This part closes a trap's electronics hood from below, to IP65. Datum: centre of its floor's upper face; (x, y) in mm.

Hood: inner wall 99.2 from the axis, corner centres at 81. A sealing edge runs 101.2 out, 2.9 below datum. M3 inserts with 6.4 heads face down at (±72.5, ±86), height 12. Their M3 x 10 screws come from below, each with a captive rubber-faced washer, 8 across, that seals its hole. The tier below leaves 104.9 from the axis; its hooks, 72.5 either way from the middle of each side, reach in to 103.5 and snap past this part's rim into the hood.

On top: main board 120 x 90, holes (±55, 0) and (±55, 80); battery 75.2 x 68 x 18.8 centred at (0, -56), its strap screwed at (±47.6, -56), height 10; camera, holes (±10.5, 0) and (±10.5, 12.5), its lens reaching 10 down at the centre.

Underneath: a 25 window; boards 50 x 18, long in y, holes 38 apart, centred at (±68, 0) and (-68, -53), sockets pointing up. A 12 vent lies on the floor's upper face at (68, -53).

Inside air reaches 69 °C. 2,000 a year.

Bosses, ribs and a seal groove in one piece call for moulding; I choose ASA with a 2.2 mm floor.

The rim's groove is 3.4 mm wide and grips a 4 mm sponge cord, which the hood's edge squeezes by 1.5 mm. Only four screws hold the deck, so a wall 30 mm high stiffens it between them. Towers 12 mm high stop on the insert heads and set the squeeze. At 0.2 N m a screw pulls 330 N over 23 mm², or 14 MPa.

The camera's bosses are 9 mm high, so the lens ends inside the 15 mm aperture, above the glass. The main board stands on 20 mm posts to pass over the camera. Ribs locate the battery, and the one behind it is 16 mm high to keep the side walls from splaying.

The boards underneath screw into blind bosses that stand 2 mm proud as stops for gaskets. Each socket has a 13 x 8 mm passage.

The model, in build123d:

```python
"""Deck."""

from functools import cache
from math import copysign, radians, tan
from build123d import *

CORNER = 81  # centres of the upright corners
WALL = 2.2
DRAFT = 1
SLIM_DRAFT = 0.6
HOOK_AT = 72.5  # from the middle of a side
RIB_T = 1.2
SEAL_HALF = 101.2
TONGUE_H = 1.5
DECK_Z = 1.4  # from the hood's lower face up to this floor's upper face
SPIGOT_HALF, SPIGOT_H, SPIGOT_T = 98.7, 30, 1.5  # a deep wall, so that the seal does not bow the deck between its screws
SEAL_D, SEAL_SQUEEZE, SEAL_GROOVE, SEAL_LIP, RIM_GAP = 4, 1.5, 3.4, 1.2, 0.4  # sponge cord, gripped by its groove
DECK_RIB_H, CROSS_RIB_T, CROSS_RIB_H = 5, 1.6, 16  # the tall rib behind the battery keeps the side walls from splaying
PIP_D, PIP_Y = 4.2, -24  # where the sprue is cut off
RIM_LEAD = 1.2  # leads the hooks of the tier below past the rim
BOSS_D = 6.5
PILOT = 2.3
SCREW_L = 9.5
SMALL_BOSS_D = 4.6
SMALL_PILOT = 1.7
SMALL_SCREW_L = 6.5
HOLE_D = 3.4
WELL_D, WELL_WALL, WELL_FLOOR = 9, 1.6, 2.5
TOWER_AT, TOWER_H = 86, 12
APERTURE_D, GLASS_D, GLASS_T, TAPE_T = 15, 25, 1, 0.5
CAMERA_Z = 9
CAMERA_HOLES = [(x, y) for x in (-10.5, 10.5) for y in (0, 12.5)]
BOARD_L = 120
BOARD_W = 90
BOARD_T = 1.6
BOARD_Y = 40
BOARD_Z = 20
BOARD_HOLES = [(x * (BOARD_L / 2 - 5), y * (BOARD_W / 2 - 5)) for x in (-1, 1) for y in (-1, 1)]
STRIP_PITCH = 38
STRIP_STAND = 2
STRIP_AT, CLIMATE_Y = 68, -53
PASSAGE_L, PASSAGE_W, PASSAGE_R = 13, 8, 1
BREATHER_HOLE = 4
CELL_D, CELLS, PACK_L, PACK_Y = 18.8, 4, 68, -56  # 18650 cells in their sleeve
PACK_W = CELLS * CELL_D
STRAP_BOSS_H = 10
STRAP_LEG = PACK_W / 2 + 1
STRAP_HOLE_AT = STRAP_LEG + 9
CRADLE_H = 10
DOWN = (0, 0, -1)
ON_FLOOR = (Align.CENTER, Align.CENTER, Align.MIN)
HANGING = (Align.CENTER, Align.CENTER, Align.MAX)
TOWERS = [(x * HOOK_AT, y * TOWER_AT) for x in (-1, 1) for y in (-1, 1)]
STRIPS = [(-STRIP_AT, 0), (STRIP_AT, 0), (-STRIP_AT, CLIMATE_Y)]  # two lamps and the climate board
STRIP_SCREWS = [(x, y + s * STRIP_PITCH / 2) for x, y in STRIPS for s in (-1, 1)]
POSTS = [(x, y + BOARD_Y) for x, y in BOARD_HOLES]
STRAP_SCREWS = [(s * STRAP_HOLE_AT, PACK_Y) for s in (-1, 1)]
BREATHER_AT = (STRIP_AT, CLIMATE_Y)


def lean(height, angle=DRAFT):
    return height * tan(radians(angle))


def outline(half, z=0):
    """The plan of a tier."""
    with BuildSketch(Plane.XY.offset(z)) as plan:
        RectangleRounded(2 * half, 2 * half, half - CORNER)
    return plan.sketch


def oblong(length, width, x=0, y=0, z=0, radius=0):
    with BuildSketch(Plane.XY.offset(z)) as plan:
        with Locations((x, y)):
            RectangleRounded(length, width, radius) if radius else Rectangle(length, width)
    return plan.sketch


def profile(points, plane=Plane.XZ):
    with BuildSketch(plane) as section:
        with BuildLine():
            Polyline(*points, close=True)
        make_face()
    return section.sketch


def post(d, z0, z1, angle=SLIM_DRAFT):
    """A drafted boss or core pin that stands on z0 and is d across at its free end z1."""
    root = d / 2 + lean(abs(z1 - z0), angle)
    with BuildPart() as part:
        revolve(profile([(0, z0), (root, z0), (d / 2, z1), (0, z1)]), Axis.Z)
    return part.part


def pilot(d, mouth, floor):
    """A cored hole for a screw that forms its own thread, with a lead-in."""
    r, inward = d / 2, 0.4 if floor > mouth else -0.4
    with BuildPart() as part:
        revolve(profile([(0, mouth), (r + 0.4, mouth), (r + 0.03, mouth + inward), (r - 0.05, floor), (0, floor)]), Axis.Z)
    return part.part


def floor_rib(length, thick, x, y, z, height):
    with BuildPart() as part:
        extrude(oblong(length, thick, x, y, z - 0.5), amount=height + 0.5, taper=DRAFT)
    return part.part


STRIP_Z = -WALL - STRIP_STAND  # the upper face of the boards under the deck
RIM_TOP, SEAL_FLOOR = -DECK_Z - RIM_GAP, -DECK_Z - TONGUE_H - SEAL_D + SEAL_SQUEEZE
RIM_FOOT, DECK_HALF = SEAL_FLOOR - WALL, SEAL_HALF + SEAL_GROOVE / 2 + SEAL_LIP
RIM_IN = SEAL_HALF - SEAL_GROOVE / 2 - WALL


def spigot_inside(z):
    return SPIGOT_HALF - lean(SPIGOT_H) - SPIGOT_T - lean(SPIGOT_H - z, SLIM_DRAFT)


@cache
def make_deck():
    with BuildPart() as deck:
        # the rim with the seal's groove, and the wall that enters the hood
        loft([outline(DECK_HALF - RIM_LEAD, RIM_FOOT), outline(DECK_HALF, RIM_FOOT + 2 * RIM_LEAD), outline(DECK_HALF - 0.1, RIM_TOP)], ruled=True)
        extrude(outline(SEAL_HALF + SEAL_GROOVE / 2, RIM_TOP), amount=RIM_TOP - SEAL_FLOOR, dir=DOWN, taper=SLIM_DRAFT, mode=Mode.SUBTRACT)
        extrude(outline(SEAL_HALF - SEAL_GROOVE / 2, SEAL_FLOOR), amount=RIM_TOP - SEAL_FLOOR, taper=SLIM_DRAFT)
        extrude(outline(SPIGOT_HALF - lean(RIM_TOP), RIM_TOP), amount=SPIGOT_H - RIM_TOP, taper=DRAFT)
        chamfer(deck.edges().group_by(Axis.Z)[-1], 0.6)
        extrude(outline(spigot_inside(SPIGOT_H), SPIGOT_H), amount=SPIGOT_H, dir=DOWN, taper=SLIM_DRAFT, mode=Mode.SUBTRACT)
        extrude(outline(RIM_IN, RIM_FOOT), amount=-WALL - RIM_FOOT, taper=DRAFT, mode=Mode.SUBTRACT)
        # stiffening ribs
        reach = spigot_inside(0) + 1
        for x in sorted({x for x, _ in POSTS}):
            add(floor_rib(RIB_T, 2 * reach, x, 0, 0, DECK_RIB_H))
        add(floor_rib(2 * reach, RIB_T, 0, BOARD_Y, 0, DECK_RIB_H))
        # four towers, each tied to both walls of its corner, with a well for its screw
        for x, y in TOWERS:
            add(floor_rib(SPIGOT_T + 0.2, reach - TOWER_AT, x, copysign((reach + TOWER_AT) / 2, y), 0, TOWER_H - 0.5))
            add(floor_rib(reach - HOOK_AT - 1, SPIGOT_T + 0.2, copysign((reach + HOOK_AT - 1) / 2, x), y, 0, TOWER_H - 0.5))
        with Locations(*TOWERS):
            add(post(WELL_D + 2 * WELL_WALL, 0, TOWER_H, DRAFT))
            add(post(WELL_D, -WALL, TOWER_H - WELL_FLOOR, DRAFT), mode=Mode.SUBTRACT)
            Cylinder(HOLE_D / 2, TOWER_H, align=ON_FLOOR, mode=Mode.SUBTRACT)
        with Locations((0, PIP_Y)):
            add(post(PIP_D, -WALL, RIM_FOOT, DRAFT))
        # main board posts, cored from below
        with Locations(*POSTS):
            add(post(BOSS_D - 0.3, 0, BOARD_Z))
            add(pilot(PILOT, BOARD_Z, BOARD_Z - SCREW_L + 0.5), mode=Mode.SUBTRACT)
            add(post(HOLE_D, -WALL, BOARD_Z - SCREW_L - 1), mode=Mode.SUBTRACT)
        # camera bosses, aperture, and the guard ring round the window
        with Locations(*CAMERA_HOLES):
            add(post(SMALL_BOSS_D, 0, CAMERA_Z))
            add(pilot(SMALL_PILOT, CAMERA_Z, 0.5), mode=Mode.SUBTRACT)
        with BuildSketch(Plane.XY.offset(-WALL)):
            Circle(GLASS_D / 2 + 1 + RIB_T)
            Circle(GLASS_D / 2 + 1, mode=Mode.SUBTRACT)
        extrude(amount=-(TAPE_T + GLASS_T + 1))
        Cylinder(APERTURE_D / 2, WALL, align=HANGING, mode=Mode.SUBTRACT)
        # battery cradle and the bosses of its strap
        stop = PACK_L / 2 + 0.5 + CROSS_RIB_T / 2
        add(floor_rib(2 * reach, CROSS_RIB_T, 0, PACK_Y + stop, 0, CROSS_RIB_H))
        add(floor_rib(PACK_W / 2, CROSS_RIB_T, 0, PACK_Y - stop, 0, CRADLE_H - 2))
        for s in (-1, 1):
            with GridLocations(0, PACK_L - 24, 1, 2):
                add(floor_rib(RIB_T + 0.2, 14, s * (PACK_W / 2 + 1.2), PACK_Y, 0, CRADLE_H + 3))
        with Locations(*STRAP_SCREWS):
            add(post(BOSS_D - 0.3, 0, STRAP_BOSS_H))
            add(pilot(PILOT, STRAP_BOSS_H, 0), mode=Mode.SUBTRACT)
        # lamp and climate boards: blind bosses that stand proud as the gaskets' stops, and a passage for each socket
        depth = STRIP_Z + SMALL_SCREW_L - BOARD_T + 1
        with Locations(*STRIP_SCREWS):
            add(post(SMALL_BOSS_D, 0, depth + 1.4))
            add(post(SMALL_BOSS_D, -WALL, STRIP_Z))
            add(pilot(SMALL_PILOT, STRIP_Z, depth), mode=Mode.SUBTRACT)
        with BuildSketch():
            with Locations(*STRIPS):
                RectangleRounded(PASSAGE_W, PASSAGE_L, PASSAGE_R)
            with Locations(BREATHER_AT):
                Circle(BREATHER_HOLE / 2)
        extrude(amount=-WALL, mode=Mode.SUBTRACT)
    return deck.part


result = make_deck()
```
